A finger latch that keeps a sliding battery pack in a drone. One sits above each of two packs, left and right.

- Datum: the latch's vertical pivot; distances outboard and rearward.
- Pivot: a shoulder screw from above, turning in the body, with an M3 thread for the latch.
- The pack's lug spans from 12.7 mm inboard to 1.3 mm outboard. Its rear face stops 23 mm behind the pivot. The pack enters from the rear, and the lug's pointed nose must push the latch aside.
- A flat wall stands 10 mm ahead of the pivot. A 5 mm coil spring bears on it 8 mm outboard, with 28 N at 13.2 mm length.
- Height available: 8 mm.
- Load: a 1.7 kg pack at 3 g pulls rearward with 50 N.
- Gloved hands, rain; 800 a year.

The pull should not open the latch, so the hook sits almost straight behind the pivot. It overlaps the lug by 3.5 mm, and the line of pull passes within 2.2 mm of the pivot. That gives at most 50 x 2.2 = 110 N mm, against 28 x 8 = 224 N mm from the spring.

A swing of 12° moves the hook about 5 mm, enough to free the lug. At the front end a square face lies on the wall when the latch is shut, and a corner 15.5 mm outboard meets it at 12°, so the wall stops the latch both ways and no other stop is needed. The hook stands 0.8 mm behind the lug, to be sure of dropping in.

The finger end reaches 45 mm behind the pivot, where 5 to 8 N opens it. It has a triangular window.

I mill it from 6061-T6, 7 mm thick, and anodise it red so that it is easy to find. The profile is the same through its thickness and the M3 thread runs through, so the part turns over to serve the other side.

The model, in build123d:

```python
"""Pack latch, right side. From its pivot at half its thickness, x outboard and y forward; turned over it serves the other side.
POCKET_Y, PACK_X, PACK_Y and LATCH_PIVOT are places in the drone."""

import math
from build123d import *

POCKET_Y = -90
SPRING_OD = 5
SPRING_L = 13.2
SPRING_SEAT = 5.3
PACK_X = 36.3
PACK_Y = -123
LUG_W = 14
LATCH_PIVOT = (42, -100)
LATCH_T = 7
LATCH_SWING = 12
LATCH_SPRING_X = 8
LATCH_PLAY = 0.8


def polar(radius, degrees):
    return radius * math.cos(math.radians(degrees)), radius * math.sin(math.radians(degrees))


def drawn_in(corners, inset):
    """Corners (x, y) or (x, y, radius) of an outline, moved in by inset, anticlockwise."""
    if sum(a[0] * b[1] - a[1] * b[0] for a, b in zip(corners, [*corners[1:], corners[0]])) < 0:
        corners = corners[::-1]
    moved = []
    for k, corner in enumerate(corners):
        before, here, after = (Vector(*c[:2]) for c in (corners[k - 1], corner, corners[(k + 1) % len(corners)]))
        a, b = (here - before).normalized(), (after - here).normalized()
        point = here + (a + b).rotate(Axis.Z, 90) * (inset / (1 + a.dot(b)))
        moved.append((point.X, point.Y, max(corner[2] - math.copysign(1, a.cross(b).Z) * inset, 0.3) if corner[2:] and corner[2] else 0))
    return moved


def outline(corners, inset=0.0):
    """A face through corners, each rounded by its radius."""
    corners = drawn_in(corners, inset)
    with BuildSketch() as sketch:
        Polygon(*[corner[:2] for corner in corners], align=None)
        for x, y, radius in corners:
            if radius:
                fillet(sketch.vertices().sort_by_distance((x, y, 0))[0], radius)
    return sketch.face()


NOTCH_REST = math.sqrt(SPRING_SEAT ** 2 - SPRING_OD ** 2) / 2  # a spring's end lies this far past the centre of its round notch
LATCH_WALL = POCKET_Y - LATCH_PIVOT[1]  # from the pivot to the wall that stops it both ways
LATCH_HOOK = (PACK_X + LUG_W / 2 - 3.5 - LATCH_PIVOT[0], PACK_Y - LATCH_PLAY - LATCH_PIVOT[1])
LATCH_WINDOW = [(6, -31.5, 1.25), (9.5, -44, 1.25), (12.5, -31.5, 1.25)]

(hook_x, hook_y), toe = LATCH_HOOK, 15.5
open_y = (LATCH_WALL - polar(toe, LATCH_SWING)[1]) / polar(1, LATCH_SWING)[0]
near, far, rest = LATCH_SPRING_X - SPRING_SEAT / 2, LATCH_SPRING_X + SPRING_SEAT / 2, LATCH_WALL - SPRING_L + NOTCH_REST
plan = [(-7, LATCH_WALL), (-7, 4, 2), (-3, -5.5, 3), (3.5, -7, 2), (3.5, hook_y, 1.7), (hook_x, hook_y), (hook_x, hook_y - 2), (4.5, -35, 3), (9.5, -47, 1.2), (14.5, -35, 3), (9.5, -14, 10), (toe, -2, 4), (toe, open_y),
        (far + 2, open_y), (far, rest + 1.5, 2), (far, rest), (near, rest), (near, open_y), (2, open_y, 2), (-3, LATCH_WALL)]
with BuildPart() as latch:
    with BuildSketch():
        add(outline(plan))
        Circle(1.5, mode=Mode.SUBTRACT)
        add(outline(LATCH_WINDOW), mode=Mode.SUBTRACT)
        with Locations((LATCH_SPRING_X, rest)):
            Circle(SPRING_SEAT / 2, mode=Mode.SUBTRACT)
    extrude(amount=LATCH_T / 2, both=True)

result = latch.part
```
